Please design the main frame of a two-wheeled folding trolley; everything else hangs on it. Measure from the middle of the axle, z up.

- The axle is a 7.94 mm bar, fixed in the frame for good. Wheel spacers bear on the frame's outer faces, 132.9 mm either side of the middle.
- A load platform 230.5 mm wide turns on a 5 mm rod at z = 79. It needs 1.8 mm for washers on each side.
- A handle of the same width turns on 5 mm rivets at z = 452, with the same gaps. Upright, its 15.9 mm legs stand 15.9 mm behind the rivets' plane and must stop against the frame at about z = 503.
- A latch hooks over a round 15.9 mm bar centred at z = 511, at 83 mm either side of the middle.

Pulling the handle puts 61.5 Nm on the frame at the platform's rod, shared by both sides. It lives outdoors. 100,000 a year.

One bent tube can give both uprights, the handle's stops and the latch's bar. I make the frame an inverted U in S355 steel tube, 15.9 × 1.2 mm, with uprights centred 125 mm from the middle. That leaves 234.1 mm between them: the platform plus two washer gaps.

Each side takes 30.8 Nm. With a modulus of 189 mm³ that is 163 MPa, well under the 355 MPa yield. The holes run crosswise, so they lie where fore-and-aft bending is least.

The shoulders bend at 42 mm radius. They pass in front of the handle's legs at the right height, and the top bar is straight out to the latch's hooks at 83 mm. The rivet holes stay about 14 mm below the bends.

The feet run 19 mm below the axle, which leaves tube all round its weld. The holes are 8.1, 5.5 and 5.3 mm; the last two allow for powder coat. The tube is CNC bent, drilled in a jig, and coated after welding.

The part in FreeCAD (millimetres):

```python
"""Frame."""

import math

import FreeCAD as App
import Part
from FreeCAD import Vector

TUBE = 15.875
TUBE_BEND = 42
FRAME_WALL = 1.2
ROD_HOLE = 5.5
RIVET_HOLE = 5.3
AXLE_HOLE = 8.1  # the axle is welded in, and the uprights share its bending: that leaves 310 MPa in the axle when the trolley is tipped with 40 kg on it
FRAME_Y, FRAME_TOP, FRAME_FOOT, PIVOT_Z, RIVET_Z = 125, 511, -19, 79, 452
FRAME_HOLES = [(0, AXLE_HOLE), (PIVOT_Z, ROD_HOLE), (RIVET_Z, RIVET_HOLE)]


def frame_path():
    y, z = FRAME_Y - TUBE_BEND, FRAME_TOP - TUBE_BEND
    d = TUBE_BEND * math.sqrt(0.5)
    foot_1, foot_2 = Vector(0, -FRAME_Y, FRAME_FOOT), Vector(0, FRAME_Y, FRAME_FOOT)
    side_1, side_2 = Vector(0, -FRAME_Y, z), Vector(0, FRAME_Y, z)
    top_1, top_2 = Vector(0, -y, FRAME_TOP), Vector(0, y, FRAME_TOP)
    curves = [
        Part.LineSegment(foot_1, side_1),
        Part.Arc(side_1, Vector(0, -y - d, z + d), top_1),
        Part.LineSegment(top_1, top_2),
        Part.Arc(top_2, Vector(0, y + d, z + d), side_2),
        Part.LineSegment(side_2, foot_2),
    ]
    return Part.Wire([c.toShape() for c in curves])


def sweep_circle(radius):
    circle = Part.Circle(Vector(0, -FRAME_Y, FRAME_FOOT), Vector(0, 0, 1), radius)
    return frame_path().makePipeShell([Part.Wire(circle.toShape())], True, False)


frame = sweep_circle(TUBE / 2).cut(sweep_circle(TUBE / 2 - FRAME_WALL))
for z, d in FRAME_HOLES:
    frame = frame.cut(
        Part.makeCylinder(d / 2, 3 * FRAME_Y, Vector(0, -1.5 * FRAME_Y, z), Vector(0, 1, 0))
    )

result = frame
Part.show(result)
```
